Thirty steel rollers, 5 mm in diameter and 4.8 mm long, stand on a 59 mm circle in a greased square raceway with 5 mm sides, each turned at right angles to the next, and they must be kept from rubbing on one another. One separator goes into each gap, where the surfaces of neighbouring rollers come within 1.13 mm; it must not turn over, it slides in from the open side of the raceway during assembly, and it carries only the push of the rollers as they orbit at about 18 r/min. With thirty gaps in each of 5,000 bearings, 150,000 are needed a year.

At 150,000 a year a small mould pays, and PA6 slides well on greased steel under so light a push.

The spacer is a puck 4.2 mm across and 2.8 mm thick, small enough to pass down the 5 mm raceway. Each side has a saddle of 2.6 mm radius, a little wider than the roller's 2.5 mm, so the roller turns freely in it. The two saddles lie at right angles because the neighbouring rollers do.

Between them the web is 1.08 mm at its thinnest. In a gap of 1.13 mm that leaves 0.05 mm of play, or about 1.6 mm if the whole row closes up. The raised edges of the saddles reach past the rollers' nearest points, and so little slack does not let a spacer turn over.

The rim tapers by 1° both ways from the middle, where the mould parts, so each half releases cleanly.

CAD program (build123d, mm):

```python
"""Roller spacer. A puck with a saddle on each side, the two at right angles."""

from math import radians, tan
from build123d import *

ROLLER_D = 5
SPACER_D, SPACER_L, SPACER_WEB, SADDLE_R = 4.2, 2.8, 1.08, 2.6  # bedded on its rollers it leaves 0.05 of play, 1.6 in all: too little for one to turn over
DRAFT = 1  # degrees, on the spacers


def half_section(corners):
    """The sketch of a turned piece through corners (r, z); a third number chamfers that corner, or rounds it if negative."""
    with BuildSketch(Plane.XZ) as half:
        with BuildLine():
            Polyline(*[corner[:2] for corner in corners], close=True)
        make_face()
        for r, z, size in sorted((c for c in corners if len(c) == 3), key=lambda c: abs(c[2])):
            vertex = half.vertices().sort_by_distance((r, z))[0]
            if size > 0:
                chamfer(vertex, size)
            else:
                fillet(vertex, -size)
    return half.sketch


end_r = SPACER_D / 2 - SPACER_L / 2 * tan(radians(DRAFT))
with BuildPart() as spacer:
    revolve(half_section([(0, -SPACER_L / 2), (end_r, -SPACER_L / 2), (SPACER_D / 2, 0), (end_r, SPACER_L / 2), (0, SPACER_L / 2)]), Axis.Z)
    with Locations((0, 0, SADDLE_R + SPACER_WEB / 2)):
        Cylinder(SADDLE_R, ROLLER_D, rotation=(0, 90, 0), mode=Mode.SUBTRACT)
    with Locations((0, 0, -SADDLE_R - SPACER_WEB / 2)):
        Cylinder(SADDLE_R, ROLLER_D, rotation=(90, 0, 0), mode=Mode.SUBTRACT)

result = spacer.part
```
